Each door of the packing cell has a slotted stay that stops it at 95° and holds it where it is left. We need the fixed pin that the stay slides and turns on. It stands on the flat top of a stainless frame rail.

Heights are from that rail. The stay is 3 mm thick and 20 mm wide with an 8.4 mm slot, and its underside runs at 9.5 mm. On top of it lie a nylon pad (1.6 mm) and a wave washer that works at 0.7 mm, both 8.4 mm in the bore. A large washer and an M5 x 8 screw close the stack from above. The screw must tighten hard without changing the friction.

When someone pushes an open door against its stop, the stay pulls sideways with up to 500 N. The area is wiped wet. 240 a year.

The stack sets nearly every height, so this is a stepped pin, turned from 304 bar, tapped and parted off. Stainless suits the wet wiping and welds straight to the rail.

The foot is 20 mm across and 9.5 mm high. It carries the stay over its full width and gives a broad base for the weld, which sees 500 N at 11 mm, or 5.5 N m.

Above it an 8 mm journal runs in the 8.4 mm slot. It is 5.3 mm long: 3 for the stay, 1.6 for the pad and 0.7 for the wave washer. The large washer therefore seats on the pin's end, and the screw can be tight while the spring keeps its set height.

The M5 thread runs right through. It leaves 31 mm² of journal, so 500 N gives about 16 MPa of shear.

The model, in CadQuery:

```python
"""Sill pin."""

import cadquery as cq

SKIN = 1.5
DOOR_GAP = 3
STAY_W = 20
STAY_T = 3
STAY_PIN = 8
STAY_Y = SKIN + 5
STAY_PAD, STAY_WAVE = 1.6, 0.7  # on the sill's pin a wave washer presses a nylon one on the stay, and holds the door where it is left

foot = STAY_Y + DOOR_GAP
play = STAY_PAD + STAY_WAVE

pin = (
    cq.Workplane("XY")
    .circle(STAY_W / 2)
    .circle(5 / 2)
    .extrude(foot)
    .union(
        cq.Workplane("XY", origin=(0, 0, foot))
        .circle(STAY_PIN / 2)
        .circle(5 / 2)
        .extrude(STAY_T + play)
    )
)

result = pin
```
